A flexible conductor joins a battery stack's last cell to its bolted terminal. It has five layers, 3 mm thick in all. This is the outermost; the other four nest beneath it and follow its shape.

- Cell pole: aluminium, 22 mm across, facing up. The pack is laser-welded to it, and the welder needs to see the pole's middle.
- Terminal: M10 stud, facing forward, 39 mm below the pole's top. The pack's back seats 88 mm in front of the pole's axis. Lugs or fuses bear on this layer.
- The cell's edge is 38.5 mm in front of the pole's axis. A cover lies 21 mm above the pole.
- The pole shifts up to 1.5 mm sideways, across the conductor's run, and bears at most 6 N m of twist.
- 250 A in all, at no more than 1.7 A/mm2 away from holes.
- 40,000 a year.

Welding to an aluminium pole calls for aluminium. I take 6101-T6, which conducts well and is hard enough to be bolted, stamped from 0.6 mm strip. At 50 mm width a layer has 30 mm2 and carries its 50 A at 1.7 A/mm2.

The thin layers matter for the sideways shift, which twists the strip. Twisting stiffness goes with thickness cubed, so five loose layers of 0.6 mm are 25 times softer than one of 3 mm. A loop 14 mm high, between the pole and the cell's edge, adds length that can twist. Its top is 17 mm above the pole, 4 mm under the cover.

From the loop the leaf runs forward and turns down to the stud. It has a 5 mm sighting hole over the pole and an 11 mm hole for the stud. Nickel plating keeps the bolted face from oxidising; the weld areas are masked and stay bare.

The model, in CadQuery:

```python
"""End lead."""

import cadquery as cq

SILL_H = 21
STACK_Y = 21
CELL_H = 150
POLE_Y = 170
POLE_H = 3
BOARD_T = 1
CELL_TOP = BOARD_T + CELL_H
PLATE_L = 420
PORT_Z = (85.5, 144.5)
LINK_W, LINK_T, LINK_END, LINK_HOLE, LINK_R = 50, 3, 20, 5, 5
LEAVES = ("End lead", "Lead leaf A", "Lead leaf B", "Lead leaf C", "Lead leaf D")  # of a laminated end lead, from the outer one inward
LEAF_T = LINK_T / len(LEAVES)
LEAD_LOOP, LEAD_LOOP_H = (16, 29), 14  # where its loop rises and falls, before the pole
BRACKET_T, SPACER_L, POST_WASHER = 3, 8, 2  # thicknesses of what stands between the stack's front and the terminal's post: bracket, spacer and washer
SHORT_POST_H = 35
TERMINAL_Z = SILL_H + sum(PORT_Z) / 2
STACK_FRONT = STACK_Y - PLATE_L / 2
BRACKET_Y = STACK_FRONT - SPACER_L - BRACKET_T
POST_Y = BRACKET_Y - SHORT_POST_H
LEAD_Y, LEAD_R = POST_Y - POST_WASHER - LINK_T, 2.5  # an end lead's face, and the inside of its bends
BAR_HOLE = 11

k = 0

depth, drop = k * LEAF_T, TERMINAL_Z - (SILL_H + CELL_TOP + POLE_H)
rise, fall, front = -LEAD_LOOP[0] - depth, depth - LEAD_LOOP[1], LEAD_Y - (STACK_Y - POLE_Y) + depth
top, crown = LINK_T - depth, LINK_T + LEAD_LOOP_H - depth
hollow, ridge = LEAD_R + depth, LEAD_R + top - LEAF_T
way = [(LINK_W / 2, top), (rise, top), (rise, crown), (fall, crown), (fall, top), (front, top), (front, drop - LINK_END)]
back = [
    (LINK_W / 2, top - LEAF_T),
    (rise - LEAF_T, top - LEAF_T),
    (rise - LEAF_T, crown - LEAF_T),
    (fall + LEAF_T, crown - LEAF_T),
    (fall + LEAF_T, top - LEAF_T),
    (front + LEAF_T, top - LEAF_T),
    (front + LEAF_T, drop - LINK_END),
]
leaf = cq.Workplane("YZ").polyline(way + back[::-1]).close().extrude(LINK_W / 2, both=True)

# bends: inner corner, outer corner, inside radius
bends = [
    (way[1], back[1], hollow),
    (back[2], way[2], ridge),
    (back[3], way[3], ridge),
    (way[4], back[4], hollow),
    (back[5], way[5], ridge),
]
for inner, outer, r in bends:
    leaf = leaf.edges(cq.selectors.NearestToPointSelector((0, *inner))).fillet(r)
    leaf = leaf.edges(cq.selectors.NearestToPointSelector((0, *outer))).fillet(r + LEAF_T)

leaf = leaf.edges("(|Z and >Y) or (|Y and <Z)").fillet(LINK_R)
leaf = leaf.cut(cq.Workplane("XY").circle(LINK_HOLE / 2).extrude(LINK_T))
leaf = leaf.cut(cq.Workplane("XZ", origin=(0, front, drop)).circle(BAR_HOLE / 2).extrude(-LEAF_T))  # for the terminal's stud M10

result = leaf
```
